Design the holder that keeps a delivery robot's battery in place between its drive wheels. We need 4,000 a year. Datum: the battery's middle, on the bottom plate's top face; x is across, y along.

- Battery: 140 (x) × 190 (y) × 113 mm high, edges rounded by 4 mm, 6 kg, lifted out upward. Its leads leave the rear end 40 to 60 mm left of the middle, 86 mm up.
- Bottom plate: M5 threads at x ±55, y ±106. Its 110 × 160 mm window must be closed.
- Lid: 144 × 230 mm, with its underside 119 mm up, held by M4 screws at x ±26, y ±108. Its foam presses on the battery.
- Motor leads: a stick-on clip with a 20 mm foot on each long side, at y −70, 70 mm up.
- Cables pass outside x ±75 and y ±100, between 35 and 110 mm up.
- Stops at 2 m/s², and knocks from door sills.

The battery needs a floor, four walls and a firm seat for its lid, but no watertight corners. One blank of 2 mm galvanised sheet gives all of this by laser cutting and bending, with no welding or coating.

The walls leave 1 mm of play round the battery. Their outer faces lie at x ±73 and y ±98, inside the cables' ways. The long walls are 85 mm high, enough for the clips' feet, which end at 80 mm. The end walls are only 72 mm wide, so the corners stay open and the leads pass beside them.

At the top the end walls turn outward into flanges, level with the lid's underside at 119 mm. Each has two holes for self-clinching M4 nuts, since 2 mm sheet is thin for a thread. Two 18 mm strips of the floor run out under the open corners to the M5 screws, where a key reaches them from above. The closed floor covers the plate's window.

The model, in CadQuery:

```python
"""Battery box. Open at the top and at its corners, where the leads leave; the end walls' flanges carry the lid."""

import cadquery as cq

CLEAR = {3: 3.4, 4: 4.5, 5: 5.5, 6: 6.6, 8: 9}  # ISO 273 clearance holes
CLINCH_HOLE = {3: 4.2, 4: 5.4}  # for self-clinching nuts
PLATE_Z = 36
PLATE_T = 6
PLATE_TOP = PLATE_Z + PLATE_T
BATTERY, BOX_T, BOX_PLAY, BATTERY_PAD = (140, 190, 113), 2, 1, 4
BOX_SCREW = (55, 106)
LID = (144, 230, 12)
LID_SCREW = (26, 108)
BATTERY_Z = PLATE_TOP + BOX_T
LID_Z = BATTERY_Z + BATTERY[2] + BATTERY_PAD
SIDES = (1, -1)


def quad(point):
    """A point and its three mirror images."""
    return [(sx * point[0], sy * point[1]) for sy in SIDES for sx in SIDES]


BOX_SCREWS, LID_SCREWS = quad(BOX_SCREW), quad(LID_SCREW)
BOX_X, BOX_Y = (size / 2 + BOX_PLAY + BOX_T for size in BATTERY[:2])
BOX_SIDE_H, BOX_END_W, BOX_EAR = 85, 72, 18
BEND = 2 * BOX_T  # outer radius of the bends

height, end, reach = LID_Z - PLATE_TOP - BOX_T, BOX_Y - 2 * BOX_T - 0.5, LID[1] / 2

# floor and side walls
sides = (
    cq.Workplane("XZ")
    .moveTo(0, 0)
    .lineTo(BOX_X - BEND, 0)
    .tangentArcPoint((BOX_X, BEND), relative=False)
    .lineTo(BOX_X, BOX_SIDE_H)
    .lineTo(BOX_X - BOX_T, BOX_SIDE_H)
    .lineTo(BOX_X - BOX_T, BEND)
    .tangentArcPoint((BOX_X - BEND, BOX_T), relative=False)
    .lineTo(0, BOX_T)
    .close()
    .extrude(end, both=True)
    .mirror("YZ", union=True)
)

# end walls with the lid's flanges
ends = (
    cq.Workplane("YZ")
    .moveTo(0, 0)
    .lineTo(BOX_Y - BEND, 0)
    .tangentArcPoint((BOX_Y, BEND), relative=False)
    .lineTo(BOX_Y, height - BOX_T)
    .tangentArcPoint((BOX_Y + BOX_T, height), relative=False)
    .lineTo(reach, height)
    .lineTo(reach, height + BOX_T)
    .lineTo(BOX_Y + BOX_T, height + BOX_T)
    .tangentArcPoint((BOX_Y - BOX_T, height - BOX_T), relative=False)
    .lineTo(BOX_Y - BOX_T, BEND)
    .tangentArcPoint((BOX_Y - BEND, BOX_T), relative=False)
    .lineTo(0, BOX_T)
    .close()
    .extrude(BOX_END_W / 2, both=True)
    .mirror("XZ", union=True)
)

# ears for the screws into the plate
ears = (
    cq.Workplane("XY")
    .rarray(2 * BOX_SCREW[0], 1, 2, 1)
    .rect(BOX_EAR, 2 * BOX_SCREW[1] + BOX_EAR)
    .extrude(BOX_T)
    .edges("|Z")
    .fillet(6)
)
ear_holes = cq.Workplane("XY").pushPoints(BOX_SCREWS).circle(CLEAR[5] / 2).extrude(BOX_T)

lid_holes = (
    cq.Workplane("XY", origin=(0, 0, height))
    .pushPoints(LID_SCREWS)
    .circle(CLINCH_HOLE[4] / 2)
    .extrude(BOX_T)
)

result = sides.union(ends).union(ears).cut(ear_holes).cut(lid_holes)
```
